This is the front piston of a two-piston air cylinder at 5.5 bar. It slides in a honed 80 mm bore, up to 69 mm in all. Air on its rear face adds 2.45 kN; another 2.1 kN arrives through the connecting rod, and all of it leaves by the output rod.

Take the rear face as datum. A 25 mm shoulder of the connecting rod bears on it. From there the rod has a 16.95 mm seat, 12.8 mm long, then an M16 thread. The output rod, 25 mm across, screws on and clamps the piston from the front. A 9.95 mm guide rod, parallel to the axis and 24 mm off it, reaches 10 mm into the rear face and stops rotation. Air must leak neither round the piston nor along the rod.

There is room for 20 mm of thickness. We build 150 a year.

The piston carries 4.55 kN through a narrow ring round the rod and must seal in two places. Aluminium 6061-T6, turned from bar, is enough: 4,550 N on the 196 mm² face of the output rod is 23 MPa, before the clamping.

It is 79.8 mm across and 17 mm thick. A 5 mm groove takes a wear band, which keeps the aluminium off the bore. A 4 mm groove, whose floor lies 2.5 mm from the bore, takes a 3 mm O-ring squeezed by a sixth. A 3 mm land separates them.

The 17 mm hub has its own O-ring groove at mid-thickness, 8.5 mm from the datum, so the ring bears on the rod's smooth seat and not on the thread. The guide rod's hole is 10 mm across and 10.5 mm deep. It is blind, so it opens no way for air through the piston.

CAD program (build123d, mm):

```python
"""Front piston. z = 0 is its front face and z runs rearward: the datum, its rear face, is at z = 17."""

from build123d import *

RELIEF = 2.65  # width of thread reliefs and of grooves for 2 mm O-rings
EDGE = 0.5
BORE = 80
HUB_D = 17
GROOVE_W = 4
GROOVE_DEPTH = 2.5
GROOVE_LAND = 2.5
SMALL_DEPTH = 1.65
PISTON_T, PISTON_PLAY, BAND_W, BAND_DEPTH = 17, 0.2, 5, 2  # one O-ring and one wear band round the outside
PISTON_GROOVE = PISTON_T - GROOVE_LAND - GROOVE_W
GUIDE_D = 10
GUIDE_R = 24
GUIDE_SEAT = 10.5
DOWN = (Align.CENTER, Align.CENTER, Align.MAX)


def shaft(d, z0, z1, first=EDGE, last=EDGE):
    """(diameter, z) points of a round with chamfered ends; negative chamfers flare a bore."""
    start = [(d - 2 * first, z0), (d, z0 + abs(first))] if first else [(d, z0)]
    return start + ([(d, z1 - abs(last)), (d - 2 * last, z1)] if last else [(d, z1)])


def half_section(outside, inside=None):
    """The face that is revolved about z, from (diameter, z) points in rising z."""
    inside = inside or [(0, outside[0][1]), (0, outside[-1][1])]
    return Face(Wire.make_polygon([(d / 2, 0, z) for d, z in outside + inside[::-1]]))


def ring(d0, d1, z, width):
    """The section of a groove or washer between two diameters."""
    return half_section([(max(d0, d1), z), (max(d0, d1), z + width)], [(min(d0, d1), z), (min(d0, d1), z + width)])


def drilled(d, depth):
    Cylinder(d / 2, depth, align=DOWN, mode=Mode.SUBTRACT)


def seal_groove(bore, z):
    revolve(ring(bore - 2 * GROOVE_DEPTH, bore + 1, z, GROOVE_W), Axis.Z, mode=Mode.SUBTRACT)


def band_groove(bore, z):
    revolve(ring(bore - 2 * BAND_DEPTH, bore + 1, z, BAND_W), Axis.Z, mode=Mode.SUBTRACT)


PISTON_INSIDE = shaft(HUB_D, 0, PISTON_T, -EDGE, -EDGE)
bore = BORE

with BuildPart() as piston:
    revolve(half_section(shaft(bore - PISTON_PLAY, 0, PISTON_T), PISTON_INSIDE), Axis.Z)
    seal_groove(bore, PISTON_GROOVE)
    band_groove(bore, GROOVE_LAND)
    revolve(ring(HUB_D - 1, HUB_D + 2 * SMALL_DEPTH, (PISTON_T - RELIEF) / 2, RELIEF), Axis.Z, mode=Mode.SUBTRACT)
    with Locations((GUIDE_R, 0, PISTON_T)):
        drilled(GUIDE_D, GUIDE_SEAT)

result = piston.part
```
